When a drawing compass is opened fully, something at each end of its setting spindle must stop the leg from running off, and this part does it, 400,000 times a year. The spindle ends in a knurled pin, 2.09 mm across and 3 mm long, behind a 2.5 mm shoulder. The leg has a slot for the spindle, 3.3 mm wide at its rim, with a round seat of 4.6 mm sunk into it. The rim slants 29° from square to the spindle, so the seat has a floor only from its lower edge to 0.5 mm above the spindle's axis. If the user forces the wheel the leg presses on the part with about 100 N, away from the spindle's middle.

A plain cup does the whole job. Its outside is 4.2 mm, so it enters the 4.6 mm seat with 0.2 mm all round and overlaps the slot by 0.45 mm on each side. As the seat's floor ends 0.5 mm above the axis, the two contact areas total only about 1.25 mm², so 100 N presses with some 80 MPa. The leg's glass-filled nylon (PA6-GF30) stands about 100 MPa when moist, so it holds, with little to spare.

The bore is 2.0 mm, which gives 0.09 mm of interference on the knurl. This grip alone holds the cap against the 100 N, so it has to be tested. The bore is 3.1 mm deep for a 3 mm pin, so the cap's mouth comes up against the shoulder and sets the stop's position. A 0.6 mm floor closes the outer end; its edge is broken, as fingers touch it.

With 400,000 a year, turning would waste time and metal. The cup is extruded from brass wire (C260) in one blow, as this brass flows well cold, then nickel plated.

The model, in OpenSCAD:

```openscad
// End cap.

$fn = 96;

end_d = 2;
cap_d = 4.2;
cap_l = 3.7;
cap_hole_l = 3.1;
cap_dimple = [0.6, 0.15];  // diameter, depth
edge = 0.2;

// Revolves (radius, z) points about z.
module turned(profile) {
    rotate_extrude() polygon(profile);
}

function end_cap_profile() =
    let (r = cap_d / 2, dimple = cap_dimple[0], deep = cap_dimple[1])
    [[0, cap_hole_l], [end_d / 2, cap_hole_l], [end_d / 2, 0], [r, 0], [r, cap_l - edge],
     [r - edge, cap_l], [dimple / 2, cap_l], [0, cap_l - deep]];

turned(end_cap_profile());
```
